Where two thin stainless links cross or meet in a pipette's spacing linkage, a pivot must stay fast in the inner link while the outer one turns on it with 0.01 mm of play. Both links are 0.46 mm thick; the outer has a 2 mm reamed hole, the inner a 1.6 mm one, and 0.03 mm should stay free on each face of the outer link. Other parts pass 0.6 mm beyond the outer link's face and 0.35 mm beyond the inner link's, the linkage is steam-sterilised, and at 21 pivots a pipette 42,000 are used a year.

One pivot that is fixed in one link and free in the other calls for a stepped rivet. Brass upsets easily and runs well against stainless, and cold heading makes the number cheaply.

The head is 2.8 mm across and 0.4 mm thick, inside the 0.6 mm available. Under it comes a 1.99 mm shoulder, ground for the 0.01 mm of play. It is 0.52 mm long: the link's 0.46 mm plus 0.03 mm on each side. The shoulder lands on the inner link, so setting the rivet cannot pinch the outer one.

A 1.6 mm tenon fills the inner link's hole and is set to a head 2.2 mm across and 0.3 mm thick, just inside the 0.35 mm on that side. That head holds 1.14 mm³, so the tenon needs about 0.57 mm of extra length before setting.

CAD program (build123d, mm):

```python
"""Rivet. Set tight in the inner link; the outer link runs on its shoulder."""

from math import radians, tan
from build123d import *

LINK_T = 0.46
LINK_HOLE = 2
LINK_GAP = 0.03
PIVOT_D = LINK_HOLE - 0.01  # ground shoulders run in reamed holes
PIVOT_HEAD = (2.8, 0.4)
TENON_D = 1.6
SET_HEAD = (2.2, 0.3)
RIVET_SHOULDER = LINK_T + 2 * LINK_GAP


def peg(x, y, d, z0, z1, draft=0, on=Plane.XY):
    """A round of diameter d at z0 that runs to z1, and narrows on the way by the draft."""
    foot, length = Plane(on.from_local_coords((x, y, z0)), z_dir=on.z_dir * (1 if z1 > z0 else -1)), abs(z1 - z0)
    return Solid.make_cone(d / 2, d / 2 - length * tan(radians(draft)), length, foot) if draft else Solid.make_cylinder(d / 2, length, foot)


grip = RIVET_SHOULDER + LINK_T
with BuildPart() as rivet:
    add([peg(0, 0, PIVOT_HEAD[0], 0, PIVOT_HEAD[1]), peg(0, 0, PIVOT_D, 0, -RIVET_SHOULDER), peg(0, 0, TENON_D, 0, -grip), peg(0, 0, SET_HEAD[0], -grip, -grip - SET_HEAD[1])])

result = rivet.part
```
